A frame at the end of a machine arm carries a small motor-driven cross slide. Datum: the slide's screw axis where it meets the arm's end face; x outward, y across, z up.

- Arm face: y = -53 to 35, z = -103 to 48.
- Stepper NEMA 17 (spigot 22 mm, four M3 on a 31 mm square) sits inside the arm, against the frame. Its screw ends in a 626 bearing (19 x 6 mm) at x = 290 to 296.
- Two size 12 miniature rails, 105 mm long, hang at y = ±25 with their middle at x = 125. Their seats face down at z = 34.
- The slide fills z = -21 to 21 and sweeps x = 45 to 205. It reaches from y = -40 to 171.
- End stops for the travel are needed.
- The cable of a second motor, on the slide, leaves the arm's end face through a 12 mm hole at y = -43, z = 25. An M4 screw at x = 38, y = 0 holds its clip under the frame's top.
- The frame also carries a flange over the bearing (two M4 at z = ±19), a 1.5 mm sheet hood on top (four M4 at x = 40 and 256, y = 5 and 43) and a 3 mm window on the front (four M3 at x = 6 and 290, z = -4 and 42).
- Load: about 100 N hanging from the rails.
- The unit must return to its place after removal. 60 a year.

The slide runs on to y = 171, far behind the rails, so the frame has to be open there. I leave the front open too, so that a cutter can run straight through. What remains is a top plate with a wall at each end. It is milled from GJL-300, which is stiff and damps well, and then painted.

The top plate is 19 mm thick, with the rail seats on its underside. The inner wall, 12 mm, takes the motor's spigot and four M5 screws into the arm. The outer wall, 14 mm, has the 19 mm bearing seat bored from outside.

With the slide fully out, 100 N act 155 mm from the arm. With the frame's own 55 N that makes about 24 N m, or 10 N/mm² in the inner wall beside its cable hole.

Two 5 mm dowels bring the frame back to its place. Their holes are 0.03 mm over size, so that it slides on. Blind 6 mm holes at the rails' ends take pins that stop the blocks.

CAD program (FreeCAD, mm):

```python
"""Taper frame."""

import FreeCAD as App
import Part
from FreeCAD import Vector

UP, DOWN = Vector(0, 0, 1), Vector(0, 0, -1)
RIGHT, LEFT = Vector(1, 0, 0), Vector(-1, 0, 0)
BACK = Vector(0, 1, 0)
BOTH = (-1, 1)
SHEET = 1.52  # thickness of the hood on top, 16 gauge
LEAD_IN = 0.5  # chamfer at the mouth of a seat
DOWEL_SLIP = 0.03
THREAD = {3: (0.5, 3.4), 4: (0.7, 4.5), 5: (0.8, 5.5)}  # pitch, clearance hole


def span(half, middle=0):
    return middle - half, middle + half


def block(xs, ys, zs):
    """A block between limits."""
    return Part.makeBox(xs[1] - xs[0], ys[1] - ys[0], zs[1] - zs[0], Vector(xs[0], ys[0], zs[0]))


def drill(places, way, d, depth):
    return [Part.makeCylinder(d / 2, depth, p, way) for p in places]


def seat_bore(mouth, way, d, depth):
    """A bore that fits, with its lead-in."""
    return [Part.makeCylinder(d / 2, depth, mouth, way),
            Part.makeCone(d / 2 + LEAD_IN, d / 2, LEAD_IN, mouth, way)]


def inset(limits, by):
    return limits[0] + by, limits[1] - by


# A set of like screws or dowels: diameter, length, the length that they clamp,
# the way they point, and where their heads bear.


def clear(screws):
    """Clearance holes."""
    d, length, grip, way, seats = screws
    return drill(seats, way, THREAD[d][1], grip)


def tap(*fixings):
    """Tapped holes: blind, tapped 1.5 pitches past the tip and drilled 2 more."""
    holes = []
    for d, length, grip, way, seats in fixings:
        pitch = THREAD[d][0]
        depth = length - grip + 1.5 * pitch
        mouths = [seat + way * grip for seat in seats]
        holes += drill(mouths, way, d, depth)
        holes += drill(mouths, way, round(d - pitch + 0.01, 1), depth + 2 * pitch)
    return holes


def ream(pins, proud=0, over=0):
    """Dowel holes, drilled 2 past the pins' tips; proud is the room beyond their heads."""
    d, length, grip, way, seats = pins
    return drill([seat - way * proud for seat in seats], way, d + over, proud + length + 2)


B_626 = (6, 19, 6)

# The profile rail and its block
GUIDE_12_RAIL_H = 8
GUIDE_12_HOLES = (25, 3.5, 6, 4.5)  # pitch, diameter, counterbore, its depth
GUIDE_12_BLOCK_L = 45.4


def rail_holes(length):
    """Where the holes lie along a rail, from its middle."""
    pitch, _, counterbore, _ = GUIDE_12_HOLES
    count = int((length - 2 * counterbore) // pitch) + 1
    return [(k - (count - 1) / 2) * pitch for k in range(count)]


CLIP_BAND = 1.2
TAPER_TRAVEL = 60
TAPER_RAIL_L = TAPER_TRAVEL + GUIDE_12_BLOCK_L
STOP_PIN = (6, 20, 8)  # diameter, length, depth in its hole
LEAD_HOLE = Vector(-175, -28, 1213)
LEAD_HOLE_D = 12
U_AXIS = (15, 1188)
TAPER_X = -50  # the middle of the slide's travel
FRAME_X, FRAME_Y, FRAME_Z, FRAME_TOP, FRAME_WALL = (-175, 121), (-39, 70), (1164, 1222), 1241, (12, 14)
FRAME_AT = Vector(FRAME_X[0], *U_AXIS)
U_RAILS_Y = span(25, U_AXIS[0])
U_STOPS = [Vector(x, y, FRAME_Z[1]) for y in U_RAILS_Y for x in span((TAPER_RAIL_L + STOP_PIN[0]) / 2, TAPER_X)]
U_END = Vector(FRAME_X[1], *U_AXIS)
U_END_BORE = 15
NEMA_17_SPIGOT = 22.1
NEMA_17_HOLES = [(i * 15.5, j * 15.5) for i in BOTH for j in BOTH]
PANE = 3
CLIP_SCREW = (4, 8, 2 * CLIP_BAND, UP, [Vector(FRAME_X[0] + 38, U_AXIS[0], FRAME_Z[1] - 2 * CLIP_BAND)])
U_RAIL_SCREWS = (3, 10, 3.5, UP, [Vector(TAPER_X + x, y, FRAME_Z[1] - GUIDE_12_RAIL_H + GUIDE_12_HOLES[3])
                                  for y in U_RAILS_Y for x in rail_holes(TAPER_RAIL_L)])
FRAME_SCREWS = (5, 22, FRAME_WALL[0], LEFT, [Vector(FRAME_X[0] + FRAME_WALL[0], y, z) for y in span(29, U_AXIS[0]) for z in (1172, 1200)])
FRAME_DOWELS = (5, 20, 9, LEFT, [Vector(FRAME_X[0] + 9, y, 1229) for y in span(27, U_AXIS[0])])
U_MOTOR_SCREWS = (3, FRAME_WALL[0] + 4, FRAME_WALL[0], LEFT, [FRAME_AT + Vector(FRAME_WALL[0], y, z) for y, z in NEMA_17_HOLES])
U_FLANGE_SCREWS = (4, 14, 6, LEFT, [U_END + Vector(6, 0, z) for z in span(19)])
HOOD_SCREWS = (4, 10, SHEET, DOWN, [Vector(x, y, FRAME_TOP + SHEET) for x in inset(FRAME_X, 40) for y in (20, 58)])
PANE_SCREWS = (3, 10, PANE, BACK, [Vector(x, FRAME_Y[0] - PANE, z) for x in inset(FRAME_X, 6) for z in (1184, 1230)])

(x0, x1), (low, under) = FRAME_X, FRAME_Z
room = (x0 + FRAME_WALL[0], x1 - FRAME_WALL[1])
frame = block(FRAME_X, FRAME_Y, (low, FRAME_TOP))
frame = frame.cut(block(room, FRAME_Y, (low, under)))

holes = drill([LEAD_HOLE], RIGHT, LEAD_HOLE_D, FRAME_WALL[0])
holes += drill([FRAME_AT], RIGHT, NEMA_17_SPIGOT, FRAME_WALL[0])  # NEMA 17 mount
holes += seat_bore(U_END, LEFT, *B_626[1:])
holes += drill([U_END], LEFT, U_END_BORE, FRAME_WALL[1])
holes += drill(U_STOPS, UP, STOP_PIN[0], STOP_PIN[2])
holes += clear(FRAME_SCREWS)
holes += ream(FRAME_DOWELS, proud=2, over=DOWEL_SLIP)
holes += clear(U_MOTOR_SCREWS)
holes += tap(U_RAIL_SCREWS, U_FLANGE_SCREWS, HOOD_SCREWS, PANE_SCREWS, CLIP_SCREW)
frame = frame.cut(holes).removeSplitter()

# Sizes above are the machine's; the piece's own origin lies at FRAME_AT.
result = frame.translated(FRAME_AT * -1)
Part.show(result)
```
